The replaceable sponge of a dish wand needs a stiff back that slides onto the handle's holder, locks, and scrapes off baked-on food.

Datum: soap outlet axis, z = 0 at the sponge's back, x towards the heel. The sponge runs from x = −57 to 49, 75 mm wide.

Holder, copolyester: foot underside z = 6.5. Two rails, x = −18 to 30, y = ±7.5 to 9.5, with outward lips to ±11.3 at z = 2.6 to 4.3. Spout 10.5 mm wide, ending at z = 4.6. Ramped tooth, 6.6 wide, rear face x = 40, tip z = 1.25. Behind x = 31, beyond y = ±7.5, walls reach down to z = 2.6. The head goes on towards +x.

Loads: 30 N anywhere on the sponge; 50 N towards −x without unlocking. One wet fingertip unlocks it with 15 N at most. Hot soapy water. 500,000 a year.

A sprung latch that is bent at every change suggests PP, injection-moulded in a straight pull. Windows in the floor let the core form the four hooks that reach over the rails' lips.

The latch is a tongue cut free in the floor, 14 mm wide and 2.1 mm thick. Its window takes the tooth 1.15 mm deep, and the pull runs along the tongue, so it doesn't lever it open. The tooth also rides over the release tab, which dips the tongue 1.95 mm at 19.5 mm from its root: 1.5 × 2.1 × 1.95 / 19.5² = 1.6% strain, which PP springs back from. About 9 N on the tab frees the tooth, before the foam's resistance.

The channel's front end is the stop. A rim round the 6 mm soap hole meets the spout. In front, a scoop above and a bevel below leave a thin scraping edge. The underside is cored out, which costs some glue area. PP hardly takes glue as moulded, so this face is flame-treated before the sponge goes on.

CAD program (FreeCAD, mm):

```python
"""Carrier."""

import math

import FreeCAD as App
import Part
from FreeCAD import Vector

PLAY = 0.2
DRAFT = 1
SOAP_D = 6
CARRIER_TIP, CARRIER_HEEL, CARRIER_CORNER, CARRIER_W = -49, 41, 5, 24
CARRIER_SIDE = [(-48, 14.5), (-28, 20), (4, CARRIER_W), (24, 22), (35, 15.5)]
CARRIER_H, FLOOR_T, WALL = 6.5, 2.4, 2
SCRAPER_HEEL, SCRAPER_LAND, SCOOP_X, SCOOP_END, SCOOP = -43, 0.7, -40, -30.5, 1
STOP_X, GUIDE_END = -18, 30  # ends of the slide; the front one is the stop
RAIL_Y, RAIL_T, LIP, HOOKS_X, HOOK_L = 7.5, 2, 1.8, (-8, 11), 10
TONGUE_ROOT, TONGUE_W, TONGUE_LIFT, TAB_END, TAB_H, TAB_R = 24, 14, 0.3, 47, 3.2, 4
LEAD_L, LEAD_H = 2, 0.9  # the hooks' lead-ins
CATCH_X = 40
CATCH_L = 4.4
CATCH_W = 6.6
SPOUT_Z = 4.6
VALVE_D = 10.5
CHANNEL_Y = RAIL_Y + RAIL_T + LIP + PLAY
HOOK_Z = CARRIER_H - WALL
HOOKS = [(x, side * (CHANNEL_Y - LIP / 2)) for x in HOOKS_X for side in (1, -1)]
SLOPE = math.tan(math.radians(DRAFT))
UP = Vector(0, 0, 1)


def upright_edges(solid):
    """The edges of a prism that run along Z."""
    return [e for e in solid.Edges if abs(e.Vertexes[0].Z - e.Vertexes[-1].Z) > 0.1]


def profile(points, width, y=0):
    """A profile of (x, z) points, extruded by width to both sides of y."""
    corners = [Vector(x, y - width, z) for x, z in points]
    return Part.Face(Part.makePolygon([*corners, corners[0]])).extrude(Vector(0, 2 * width, 0))


def drafted_bar(x, y, z, length):
    """A bar along X, y wide to each side, that widens upwards."""
    top_y, top_z = y + CARRIER_H * SLOPE, z + CARRIER_H
    corners = [Vector(x, -y, z), Vector(x, y, z), Vector(x, top_y, top_z), Vector(x, -top_y, top_z)]
    return Part.Face(Part.makePolygon([*corners, corners[0]])).extrude(Vector(length, 0, 0))


def drafted_block(x, y, z):
    """A drafted bar whose front end leans out too, with conical corners."""
    lean, top_z = CARRIER_H * SLOPE, z + CARRIER_H
    end = profile([(x, z), (x, top_z), (x - lean, top_z)], y)
    corner = Part.makeCone(0, lean, CARRIER_H, Vector(), UP, 90)
    left = corner.rotated(Vector(), UP, 90).translated(Vector(x, y, z))
    right = corner.rotated(Vector(), UP, 180).translated(Vector(x, -y, z))
    return drafted_bar(x, y, z, 70).multiFuse([end, left, right])


def outline(tip, side, heel, corner):
    """A blunt tip, curved sides and a round heel."""
    points = [Vector(x, y, 0) for x, y in [*side, (heel, 0), *[(x, -y) for x, y in side[::-1]]]]
    curve = Part.BSplineCurve()
    curve.interpolate(points)
    arc = Part.Arc(points[-1], Vector(tip, 0, 0), points[0])
    solid = Part.Face(Part.Wire([curve.toShape(), arc.toShape()])).extrude(Vector(0, 0, CARRIER_H))
    solid = solid.makeFillet(corner, upright_edges(solid))
    return min(solid.Faces, key=lambda face: face.CenterOfMass.z)


def carrier_form(inset=0):
    """The carrier's crowned outside, or with an inset the room under it."""
    face = outline(CARRIER_TIP, CARRIER_SIDE, CARRIER_HEEL, CARRIER_CORNER)
    sections = []
    for z, lean in ((0, 0), (CARRIER_H * 0.6, 0.7), (CARRIER_H, 2.2)):
        scale_x = 1 - (inset + lean / 3) / CARRIER_HEEL
        scale_y = 1 - (inset + lean) / CARRIER_W
        matrix = App.Matrix(scale_x, 0, 0, 0, 0, scale_y, 0, 0, 0, 0, 1, z, 0, 0, 0, 1)
        sections.append(face.transformGeometry(matrix).Wires[0])
    return Part.makeLoft(sections, True)


def carrier_underside():
    """All that is cored out from the sponge's side."""
    front, back, edge_z = SCRAPER_HEEL + 1.2, GUIDE_END - WALL, CARRIER_H - SCRAPER_LAND
    # pocket under scoop and guides
    room = profile(
        [(front, 0), (back, 0), (back - 0.2, HOOK_Z), (SCOOP_END, HOOK_Z),
         (SCOOP_X + 3, HOOK_Z - SCOOP), (front + 0.2, HOOK_Z - SCOOP)],
        CARRIER_W,
    ).common(carrier_form(WALL))
    # the channel's walls, and a rib to the scraper
    wall_y, rib_y = CHANNEL_Y + WALL, 0.3 * WALL
    walls = drafted_block(STOP_X - WALL, wall_y, 0)
    rib = drafted_bar(STOP_X - WALL - 30, rib_y, 0, 30)
    room = room.cut(walls).cut(rib)
    # windows under the hooks
    length, width, lean = (HOOK_L + 0.5) / 2, (LIP + 0.5) / 2, HOOK_Z * SLOPE
    window = Part.makeWedge(
        -length, 0, -width, lean - width, lean - length,
        length, HOOK_Z, width, width - lean, length - lean,
    ).rotated(Vector(), Vector(1, 0, 0), 90)
    parts = [window.translated(Vector(x, y, 0)) for x, y in HOOKS]
    for x, y in HOOKS:  # the hooks' lead-ins
        end = x + HOOK_L / 2
        parts.append(profile(
            [(end - LEAD_L, HOOK_Z), (end + 0.1, HOOK_Z), (end + 0.1, HOOK_Z + LEAD_H)],
            LIP / 2 + 0.15,
            y,
        ))
    # the scraper's bevel
    bevel = profile(
        [(SCRAPER_HEEL, 0), (CARRIER_TIP + 1, edge_z), (2 * CARRIER_TIP, edge_z), (2 * CARRIER_TIP, 0)],
        2 * CARRIER_W,
    )
    # keeps the tongue clear of the glue
    clearance = Part.makeBox(
        40, TONGUE_W + WALL, TONGUE_LIFT, Vector(TONGUE_ROOT, -(TONGUE_W + WALL) / 2, 0)
    )
    return room.multiFuse([*parts, bevel, clearance])


catch, over = CATCH_X + 2 * PLAY, CARRIER_H + 0.6

# scoop behind the scraper's edge, and the step behind the guides
scoop_y = -CARRIER_W - 1
scoop_start, scoop_end = Vector(CARRIER_TIP, scoop_y, over), Vector(SCOOP_END, scoop_y, over)
scoop_arc = Part.Arc(scoop_start, Vector(SCOOP_X, scoop_y, CARRIER_H - SCOOP), scoop_end)
scoop_wire = Part.Wire([scoop_arc.toShape(), Part.LineSegment(scoop_end, scoop_start).toShape()])
scoop = Part.Face(scoop_wire).extrude(Vector(0, 2 * (CARRIER_W + 1), 0))
step = profile(
    [(GUIDE_END - 0.2, over), (GUIDE_END, FLOOR_T), (TAB_END, FLOOR_T), (TAB_END, over)],
    CARRIER_W + 1,
)
carrier = carrier_form().cut(scoop).cut(step)

# channel; its end is the front stop
channel = drafted_block(STOP_X + 0.07, CHANNEL_Y, FLOOR_T)
carrier = carrier.cut(channel)

# hooks over the rails
hooks = [
    Part.makeBox(HOOK_L, LIP + PLAY, WALL, Vector(x - HOOK_L / 2, y * 1.01 - (LIP + PLAY) / 2, HOOK_Z))
    for x, y in HOOKS
]
carrier = carrier.multiFuse(hooks)

# latch tongue, with the release tab across its end; the tooth rides over the tab's slopes
tongue = profile(
    [(TONGUE_ROOT, 0), (TAB_END, 0), (TAB_END - 0.05, FLOOR_T - 0.4), (TAB_END - 1.8, TAB_H),
     (TAB_END - 3.2, TAB_H), (TAB_END - 5.2, FLOOR_T), (TONGUE_ROOT, FLOOR_T)],
    TONGUE_W / 2,
)
carrier = carrier.fuse(tongue)

# its round corners
rounded = Part.makeBox(TONGUE_W, TONGUE_W, TAB_H, Vector(TAB_END - TONGUE_W, -TONGUE_W / 2, 0))
rounded = rounded.makeFillet(TAB_R, upright_edges(rounded))
corners = Part.makeBox(2 * TAB_R, 2 * TONGUE_W, TAB_H, Vector(TAB_END - TAB_R, -TONGUE_W, 0)).cut(rounded)
carrier = carrier.cut(corners)

# slots that free it
slot_y = (TONGUE_W + WALL) / 2
slot_r = WALL / 2
for y in (-slot_y, slot_y):
    start, end = Vector(TONGUE_ROOT + slot_r, y + slot_r, 0), Vector(TONGUE_ROOT + slot_r, y - slot_r, 0)
    root = Part.Arc(start, Vector(TONGUE_ROOT, y, 0), end).toShape()
    sides = Part.makePolygon(
        [end, Vector(TONGUE_ROOT + 40, y - slot_r, 0), Vector(TONGUE_ROOT + 40, y + slot_r, 0), start]
    )
    slot = Part.Face(Part.Wire([root, *sides.Edges])).extrude(Vector(0, 0, FLOOR_T))
    carrier = carrier.cut(slot)

# window for the tooth, which pulls in the tongue's plane and can't lever it open
window_l, window_w = CATCH_L - 0.6, CATCH_W + 3 * PLAY
window = Part.makeBox(window_l, window_w, FLOOR_T, Vector(catch - window_l, -window_w / 2, 0))
window = window.makeFillet(0.4, upright_edges(window))
carrier = carrier.cut(window)

# soap hole with a rim that bears on the spout
rim = Part.makeCone(VALVE_D / 2 + 0.6, VALVE_D / 2, SPOUT_Z)
soap_hole = Part.makeCone(SOAP_D / 2, SOAP_D / 2 + 0.6, SPOUT_Z)
carrier = carrier.fuse(rim).cut(soap_hole)

result = carrier.cut(carrier_underside()).removeSplitter()
Part.show(result)
```
